A folding mast's hinge needs a side plate that also closes a dry motor room at 3 MPa of seawater. Positions are forward, up from the mast pivot, in mm. The inner side is wet.

- Pivot bush, 14 outside: 0, 0.
- Pinion shaft: −61.2, −28.5. Its seal is 21 × 3.6 on the wet side, with an 18 × 8 bush behind. The sea pushes the shaft outward with 600 N.
- Motor outside: M4 threads at −61.2 ± 15, up −15.5 and −63.5.
- Motor cover outside: 70 wide, 150 high, centred at −61.2, −70.5, with a 44 × 124 opening. Its O-ring seals on this plate; M4 screws ±31 across, at −50, 0 and +46 from its centre.
- Spacer block inside: 6 mm dowels at −115, up −76 and −38; M6 at −115, up −64 and −50.
- Stop pin, 8 mm: −21.4, −23.8, loaded with 750 N.
- The hull's rib lies at −139.

Yearly need: 40.

Seal and bush stack up to 11.6 mm, so a 12 mm plate holds both. Across the 44 mm opening the sea bends it with 0.75 × 3 × 44² / 12² = 30 MPa, and perhaps three times that at the edge of the pinion bore. 6061-T6 carries this.

The outline is laser-cut: a hinge plate joined to a 70 × 150 mm rectangle that backs the whole cover. The mill then sinks the bores for seal and bush, and the flat seats for motor screws and stop pin. The remaining holes are drilled in a jig, with pivot and dowel holes reamed so that the shafts line up. Hard anodising protects the sealing face.

The motor's screws enter from the wet side. Each has an 8 mm seat, 5.3 mm deep, for its head and a bonded seal, with 6.7 mm of plate left beneath. The stop pin sits in a blind hole 8 mm deep. The aft edge stays 1 mm clear of the rib, so that only the spacer block bears on it.

CAD program (OpenSCAD, mm):

```openscad
// Drive cheek.

$fn = 96;
eps = 0.01;

SIDES = [1, -1];  // the two signs of a mirrored pair
CLEAR_4 = 4.5;
CLEAR_6 = 6.6;
RIB_Y = 590;
PLATE = 12;
TOP_RAIL_Z = 254;
PIVOT_Y = 735;
PIVOT_Z = 288;
MODULE = 1.5;
PINION_TEETH = 18;
SECTOR_TEETH = 72;
MESH_ANGLE = 205;
STOP_ANGLE = 228;
STOP_R = 32;
STOP_PIN_D = 8;
STOP_SEAT = 8;
GEAR_CENTRES = MODULE * (PINION_TEETH + SECTOR_TEETH) / 2;
CHEEK_Z = [205, 299];
MAST_BUSH_D = 14;
PINION_BUSH_D = 18;
PINION_SEAL = [21, 3.6];  // the pinion's bush lies dry behind its seal
CHEEK_SCREWS = [[620, 224], [620, 238]];
CHEEK_DOWELS = [[620, 212], [620, 250]];
DOWEL_D = 6;
WORM_SCREWS = [[13, 15], [13, -15], [-35, 15], [-35, -15]];
WORM_SEAT = [8, 5.3];
DRIVE_POCKET = [124, 44];
DRIVE_WALL = 13;
DRIVE_MID = -42;
DRIVE_SCREWS = [[-50, 0, 46], 31];
COVER_THREAD = 4;

function polar(r, angle) = [r * cos(angle), r * sin(angle)];

function from_pivot(points) = [for (p = points) p - [PIVOT_Y, PIVOT_Z]];

PINION_AT = polar(GEAR_CENTRES, MESH_ANGLE);
STOP_AT = polar(STOP_R, STOP_ANGLE);
BLOCK_AFT = RIB_Y + PLATE / 2 - PIVOT_Y;
CHEEK_AFT = BLOCK_AFT + 1;  // only the block touches the rib
DRIVE_COVER = [DRIVE_POCKET[0] + 2 * DRIVE_WALL, DRIVE_POCKET[1] + 2 * DRIVE_WALL];
COVER_SCREWS = [for (x = DRIVE_SCREWS[0], s = SIDES) [x, s * DRIVE_SCREWS[1]]];

// From the drive's own plan, in which the motor lies toward -x, to the cheek, on which it hangs down.
function on_drive(points, shift = 0) =
    [for (p = points) [PINION_AT[0] - p[1], PINION_AT[1] + p[0] + shift]];

// Holes from the underside, right through the plate unless a depth is given.
module drill(places, d, depth = PLATE + eps) {
    for (p = places)
        translate([p[0], p[1], -eps])
            cylinder(d = d, h = depth + eps);
}

module cheek_flat() {
    low = CHEEK_Z[0] - PIVOT_Z;
    top = CHEEK_Z[1] - PIVOT_Z;
    polygon([
        [CHEEK_AFT, low], [-40, low], [26, -14], [26, top],
        [-110, top], [CHEEK_AFT, TOP_RAIL_Z - PIVOT_Z]
    ]);
    translate(on_drive([[0, 0]], DRIVE_MID)[0])
        square([DRIVE_COVER[1], DRIVE_COVER[0]], center = true);
}

module cheek_holes() {
    drill([[0, 0]], MAST_BUSH_D);
    drill(from_pivot(CHEEK_DOWELS), DOWEL_D);
    drill(from_pivot(CHEEK_SCREWS), CLEAR_6);
    drill(on_drive(WORM_SCREWS), CLEAR_4);
    drill(on_drive(COVER_SCREWS, DRIVE_MID), COVER_THREAD);
}

module cheek_seats() {
    drill(on_drive(WORM_SCREWS), WORM_SEAT[0], WORM_SEAT[1]);
    drill([STOP_AT], STOP_PIN_D, STOP_SEAT);
}

module cheek_bores() {
    drill([PINION_AT], PINION_SEAL[0], PINION_SEAL[1]);
    drill([PINION_AT], PINION_BUSH_D);
}

difference() {
    linear_extrude(PLATE) cheek_flat();
    cheek_holes();
    cheek_seats();
    cheek_bores();
}
```
